Fingers must stay out of a turning pump rotor, and lab staff must be able to take the cover off by hand, daily. That cover is your part; 500 a year.

Datum: rotor axis, y right, z up; x forward from the rear block's face.

- Two blocks carry it, at x 0 to 10 and 92 to 102. Both are 38.6 wide with undersides at z -16.8 and lower edges rounded to 2. Each has a flush 6 mm magnet there, at y -6, x 5 and 97.
- Stretched tubes sweep a radius of 15.5.
- Left side: a tube holder's rib, at y -19.3 to -16.9, stands from z 12 to 22. The holder's finger tab sticks out at x 13 to 35 from z 12 up, and eight liquid lines leave above it, behind x 30. A latch lies over the rotor at z 29.9, with its left edge at y -12; at the front its arm passes out over the cover.
- Right side: a tube holder fills everything above z 12. When it is off, a second switch stops the pump.
- A switch in the rear block looks for a 6 x 3 magnet standing on the cover at x 5, y 12.6.

Drips of reagent fall into it.

The blocks already hold magnets, so the guard is steel: it sticks without a screw or catch, and pulls off downward. 1.2 mm DC01, cut and folded into a U, weighs about 0.1 kg, so the magnets carry about 1 N. Powder coating protects it from drips.

It is 100 long, between the blocks' main faces. Inside it is 39 wide, 0.2 mm a side over the blocks, which locates it. Its floor lies on their undersides, 1.3 mm below the sweeping tubes.

The walls differ because the openings do. The right one ends at z 10, under the tube holder. The left one rises to z 29.3, just below the latch arm, but behind x 38 it is cut down to z 11 to let the tab and the lines out. The tube holders themselves fill those openings, but for a gap of 9 mm between the left one's rib and the latch, too narrow for a 12 mm test finger.

The flat floor takes the switch's magnet, glued on, so a missing guard is noticed.

The part in CadQuery (millimetres):

```python
"""Guard. The rear block's face lies at x = 154 here; y and z run from the rotor's axis, as in the brief."""

import cadquery as cq

SHEET, BEND_R = 1.2, 1.2  # steel panels
NOSE_W = 38.6
NOSE_Z = (-16.8, 29.8)
HOUSING_X = 154
GUARD_X, GUARD_TOP = (HOUSING_X + 0.5, 254.5), 29.3
GUARD_NOTCH = (192, 11)
GUARD_RIGHT_TOP = 10

(x0, x1), w, low = GUARD_X, NOSE_W / 2 + 0.2 + SHEET, NOSE_Z[0] - SHEET

guard = (
    cq.Workplane("YZ", origin=(x0, 0, 0))
    .polyline([
        (-w, low),
        (w, low),
        (w, GUARD_RIGHT_TOP),
        (w - SHEET, GUARD_RIGHT_TOP),
        (w - SHEET, low + SHEET),
        (-w + SHEET, low + SHEET),
        (-w + SHEET, GUARD_TOP),
        (-w, GUARD_TOP),
    ])
    .close()
    .extrude(x1 - x0)
)
guard = guard.edges("|X").edges(">>Z[1]").fillet(BEND_R)
guard = guard.edges("|X").edges("<Z").fillet(BEND_R + SHEET)

notch = (
    cq.Workplane("XZ", origin=(GUARD_NOTCH[0] - (x1 - x0), 0, GUARD_NOTCH[1]))
    .rect(x1 - x0, NOSE_W, centered=False)
    .extrude(NOSE_W)
    .edges("|Y")
    .fillet(3)
)

result = guard.cut(notch)
```
